Design one retaining washer for three kinds of shaft end in a sewer crawler, 2,400 a year. It is held by an M4 countersunk screw, 12 mm long, in a thread 10 mm deep. On six axles it clamps gears with 12 mm hexagon sockets, 13.9 mm across the corners; on four fixed posts of 15 mm it clamps the inner ring of a 6902 bearing, which is 19 mm outside, and must not touch the turning outer ring; at two places it closes the 10 mm ends of a cross shaft, out in the sewage. In the first two places the shaft ends 0.2 mm below the face to be clamped.

One size for all three places saves the workshop from sorting them, so the bearing post decides the diameter. At 18 mm the washer reaches 1.5 mm past the 15 mm post all round, yet stays inside the 19 mm inner ring. It also covers the hexagon's corners by 2 mm.

The screw's head sinks flush in a 90 degree countersink, 9 mm wide and 2.25 mm deep. A thickness of 3 mm leaves 0.75 mm of straight 4.5 mm bore below it, so the cone does not run out into a sharp edge. That puts 9 mm of screw beyond the washer, which fits the 10 mm thread. Two of the twelve live in sewage, so all are 316 stainless, turned from bar. The outer top edge has a 0.8 mm chamfer.

CAD program (build123d, mm):

```python
"""End washer."""

import math
from collections import namedtuple
from build123d import *

DRILL_POINT = 140
WASHER_D, WASHER_T = 18, 3
X, Y, Z = Vector(1, 0, 0), Vector(0, 1, 0), Vector(0, 0, 1)
Bow = namedtuple("Bow", "x y radius")  # an arc to this point; a positive radius turns left


def path(*corners):
    """A closed run of lines and arcs. A corner is (x, y), (x, y, radius) or (x, y, -chamfer)."""
    run = []
    for before, corner, after in zip(corners[-1:] + corners, corners, corners[1:] + corners[:1]):
        here, size = Vector(corner[:2]), sum(corner[2:])
        if not size:
            run.append(corner[:2])
            continue
        back, on = ((Vector(p[:2]) - here).normalized() for p in (before, after))
        leg = size / math.tan(math.radians(back.get_angle(on)) / 2) if size > 0 else -size
        start, end = (tuple(here + way * leg)[:2] for way in (back, on))
        run += [start, Bow(*end, math.copysign(size, on.cross(back).Z)) if size > 0 else end]
    return run


def region(run, plane=Plane.XY):
    """The face inside a run, on a plane."""
    edges = []
    for a, b in zip(run, run[1:] + run[:1]):
        p, q = Vector(a[:2]), Vector(b[:2])
        if (q - p).length < 1e-6:
            continue
        if isinstance(b, Bow):
            sag = abs(b.radius) - math.sqrt(max(b.radius**2 - (q - p).length ** 2 / 4, 0))
            edges.append(Edge.make_three_point_arc(p, (p + q) / 2 + (q - p).normalized().cross(Z) * math.copysign(sag, b.radius), q))
        else:
            edges.append(Edge.make_line(p, q))
    face = Face(Wire(edges))
    return plane * (face if face.normal_at().Z > 0 else -face)


def prism(run, axis, start, end, mode=Mode.ADD):
    """Extrudes a run along an axis. Its coordinates are (y, z) along X, (x, z) along Y and (x, y) along Z."""
    plane, way = {"X": (Plane.YZ.offset(start), X), "Y": (Plane.XZ.offset(-start), Y), "Z": (Plane.XY.offset(start), Z)}[axis]
    extrude(region(run, plane), amount=abs(end - start), dir=way * math.copysign(1, end - start), mode=mode)


def cut(run, axis, start, end):
    prism(run, axis, start, end, Mode.SUBTRACT)


def spin(profile, mode=Mode.ADD):
    """Revolves a profile (radius, z) about Z."""
    revolve(region(profile, Plane.XZ), Axis.Z, mode=mode)


def point_length(d):
    return d / 2 / math.tan(math.radians(DRILL_POINT / 2))


def pilot_size(hole):
    return hole.d - (0.2 if hole.kind == "seat" else hole.pitch)


def pilot_depth(hole):
    return hole.depth + (0 if hole.through else 0.8 if hole.kind == "seat" else 1.6 * hole.pitch)


def drill(holes):
    """Cuts a list of holes into the piece being built."""
    tools = []
    for hole in holes:
        r, core = hole.d / 2, pilot_size(hole) / 2
        run = [(0, 0), (r, 0)]
        if hole.sink:
            run = [(0, 0), (hole.mouth / 2, 0), (hole.mouth / 2, hole.sink), (r, hole.sink)]
        elif hole.mouth:
            run = [(0, 0), (hole.mouth / 2, 0), (r, hole.mouth / 2 - r)]
        run.append((r, hole.depth))
        if hole.through or hole.kind in ("mill", "flat") or hole.kind == "seat" and hole.d >= 8:
            run.append((0, hole.depth))
        else:
            run += [(core, hole.depth), (core, pilot_depth(hole)), (0, pilot_depth(hole) + point_length(2 * core))]
        tools.append(Plane(hole.at, z_dir=hole.way) * Solid.revolve(region(run, Plane.XZ), 360, Axis.Z))
    if tools:
        add(tools, mode=Mode.SUBTRACT)


def flank(module, teeth, backlash, helix=0):
    """(radius, angle from the tooth's middle) along a 20 degree involute, from root to tip."""
    slant = math.cos(math.radians(helix))
    pitch, pressure = module * teeth / 2 / slant, math.atan(math.tan(math.radians(20)) / slant)
    base, root, tip = pitch * math.cos(pressure), pitch - 1.25 * module, pitch + module
    involute = lambda a: math.tan(a) - a
    angle = lambda r: math.pi / 2 / teeth - backlash / 2 / pitch + involute(pressure) - involute(math.acos(min(base / r, 1)))
    low = max(base, root + 0.25 * module)
    return [(root, angle(low) + 0.15 * module / root)] + [(r, angle(r)) for r in (low + (tip - low) * k / 3 for k in range(4))]


def gear_face(module, teeth, backlash, helix=0):
    """An involute gear's outline, with a tooth centred on +x."""
    side, step, edges = flank(module, teeth, backlash, helix), 2 * math.pi / teeth, []
    at = lambda r, a: Vector(r * math.cos(a), r * math.sin(a))
    for k in range(teeth):
        rise, fall = [at(r, k * step - a) for r, a in side], [at(r, k * step + a) for r, a in side[::-1]]
        edges += [Edge.make_line(*rise[:2]), Edge.make_spline(rise[1:]), Edge.make_three_point_arc(rise[-1], at(side[-1][0], k * step), fall[0]),
                  Edge.make_spline(fall[:-1]), Edge.make_line(*fall[-2:]), Edge.make_three_point_arc(fall[-1], at(side[0][0], (k + 0.5) * step), at(side[0][0], (k + 1) * step - side[0][1]))]
    return Face(Wire(edges))


def tip_radius(teeth):
    return flank(teeth.module, teeth.count, 0, teeth.helix)[-1][0]


def toothed_rim(teeth, inside):
    """Adds a ring of teeth, from that radius outward, to the piece being built."""
    face, width = gear_face(teeth.module, teeth.count, teeth.backlash, teeth.helix), teeth.end - teeth.start
    twist = math.degrees(width * math.tan(math.radians(teeth.helix)) / (tip_radius(teeth) - teeth.module))
    face = Pos(0, 0, teeth.start) * Rot(0, 0, -twist / 2) * Face(face.outer_wire(), [Wire.make_circle(inside)])
    add(Solid.extrude_linear_with_rotation(face, (0, 0, teeth.start), Z * width, twist) if twist else Solid.extrude(face, Z * width))


END_WASHER = path((2.25, 0), (WASHER_D / 2, 0, -0.2), (WASHER_D / 2, WASHER_T, -0.8), (4.5, WASHER_T), (2.25, WASHER_T - 2.25))
profile = END_WASHER
holes = ()
teeth = None
socket = None

with BuildPart() as piece:
    if teeth:
        root = tip_radius(teeth) - 2.25 * teeth.module
        toothed_rim(teeth, root - 0.8)
    spin([p if p[0] < root - 0.4 else (root - 0.4, p[1]) for p in profile] if teeth else profile)
    if socket:
        cut(socket, "Z", min(p[1] for p in profile), max(p[1] for p in profile))
    drill(holes)

result = piece.part
```
